This wheel drives or is driven by an 04C roller chain (pitch 6.35 mm, rollers 3.3 mm, inner plates 3.1 mm apart) inside a crawler's leg. Each chain has 82 links and runs 1:1 between shafts 184.15 mm apart. The shafts have a 13 mm hexagon; on the driving shaft two of these wheels sit back to back, meeting at the leg's middle plane, with their chains' centres 4.9 mm either side of it, and the next part on the shaft begins 8.5 mm from that plane. The chain room is 59 mm across. One wheel may have to pass 7 N m, at up to 55 rpm, in grease. Yearly need: 960.

The chain fixes the tooth count. The shafts are 184.15 / 6.35 = 29 pitches apart, so two straight runs use 58 of the 82 links, and 24 are left for two half turns: 24 teeth. The pitch radius is 24.3 mm, and 7 N m pulls the chain with 288 N.

I turn it from 42CrMo4 bar, mill the teeth and broach the 13 mm hexagon. The toothed disc is 2.8 mm thick, so it runs between the inner plates with less than 0.2 mm a side. It sits off centre on an 8.5 mm long hub, which puts the chain at 4.9 mm and also serves as the spacer to the next part. The hub is 19 mm across and leaves 2 mm outside the hexagon's corners.

Six 8 mm holes on a 15 mm radius save nearly 7 g. The bridges between them are 7 mm wide, and the torque shears them with only 467 / (6 × 7 × 2.8) = 4 MPa.

CAD program (build123d, mm):

```python
"""Sprocket."""

import math
from build123d import *

Z = Vector(0, 0, 1)


def polar(radius, angle, about=(0, 0)):
    return about[0] + radius * math.cos(math.radians(angle)), about[1] + radius * math.sin(math.radians(angle))


def around(radius, count, start, z):
    return [(*polar(radius, start + 360 * k / count), z) for k in range(count)]


EDGE = 0.3  # turned edges are broken by this
CHAIN_PITCH = 6.35
SPROCKET_TEETH = 24
CHAIN_ROLLER = 3.3
CHAIN_ROW = 4.9
SPROCKET_R = CHAIN_PITCH / 2 / math.sin(math.pi / SPROCKET_TEETH)
SPROCKET_W, SPROCKET_HOLE = 2.8, 8  # the holes save weight
SPROCKET_HOLES = around(15, 6, 30, CHAIN_ROW + SPROCKET_W / 2)
CORE_T = 20
HUB_HALF = 8.5
DRIVE_HEX = 13


def outline(*corners):
    """A face through corners (x, y) or (x, y, radius)."""
    points, runs = [Vector(*c[:2]) for c in corners], []
    for k, (point, corner) in enumerate(zip(points, corners)):
        back, on = (points[k - 1] - point).normalized(), (points[(k + 1) % len(points)] - point).normalized()
        radius, half = corner[2] if len(corner) > 2 else 0, math.radians(back.get_angle(on)) / 2
        leg = radius / math.tan(half)
        runs.append([point + back * leg, point + (back + on).normalized() * (radius / math.sin(half) - radius), point + on * leg] if radius else [point])
    edges = [Edge.make_three_point_arc(*run) for run in runs if len(run) == 3]
    edges += [Edge.make_line(a[-1], b[0]) for a, b in zip(runs, runs[1:] + runs[:1]) if (a[-1] - b[0]).length > 1e-6]
    face = Face(Wire(edges))
    return face if face.normal_at().Z > 0 else -face


def section(*corners, edge=EDGE):
    """Half the section of a turned piece: corners (r, z) or (r, z, radius). Square outer corners are broken."""
    area = sum(a[0] * b[1] - a[1] * b[0] for a, b in zip(corners, corners[1:] + corners[:1]))
    points, broken = [Vector(*c[:2]) for c in corners], []
    for k, (point, corner) in enumerate(zip(points, corners)):
        back, on = points[k - 1] - point, points[(k + 1) % len(points)] - point
        square = len(corner) == 2 and point.X > 0 and abs(back.dot(on)) < 1e-6 and on.cross(back).Z * area > 0
        if edge and square and min(back.length, on.length) > 2.5 * edge:
            broken += [tuple(point + way.normalized() * edge)[:2] for way in (back, on)]
        else:
            broken.append(corner)
    return Plane.XZ * outline(*broken)


def hexagon(flats):
    return outline(*[polar(flats / math.sqrt(3), 60 * k) for k in range(6)])


def seats(points, way):
    return [Plane(Vector(*point), z_dir=way).location for point in points]


def sink(points, way, *corners):
    """Cuts a round hole of that half section at each point of a face that looks along way."""
    tool = Solid.revolve(section(*corners, edge=0), 360, Axis.Z)
    add([place * tool for place in seats(points, way)], mode=Mode.SUBTRACT)


def drill(points, way, d, depth, pointed=False):
    sink(points, way, (0, 0), (d / 2, 0), (d / 2, -depth), (0, -depth - pointed * d / 2 * math.tan(math.radians(20))))


tip, seat_r = SPROCKET_R + 1.6, CHAIN_ROLLER / 2 + 0.1
low, high = CHAIN_ROW - SPROCKET_W / 2, CHAIN_ROW + SPROCKET_W / 2
flare = polar(seat_r, 115, (SPROCKET_R, 0))
mouth = polar(4, 25, flare)
gap = Face(Wire([Edge.make_three_point_arc(flare, (SPROCKET_R - seat_r, 0), (flare[0], -flare[1])),
                 *Wire.make_polygon([(flare[0], -flare[1]), (mouth[0], -mouth[1]), mouth, flare], close=False).edges()]))
with BuildPart() as sprocket:
    revolve(section((0, 0), (9.5, 0), (9.5, low), (tip, low), (tip, high), (9.5, high), (9.5, HUB_HALF), (0, HUB_HALF)), Axis.Z)
    for_each_roller = [Rot(0, 0, 360 * k / SPROCKET_TEETH) * gap for k in range(SPROCKET_TEETH)]
    extrude(for_each_roller, CORE_T, dir=Z, mode=Mode.SUBTRACT)
    extrude(hexagon(DRIVE_HEX), CORE_T, mode=Mode.SUBTRACT)
    drill(SPROCKET_HOLES, Z, SPROCKET_HOLE, SPROCKET_W)

result = sprocket.part
```
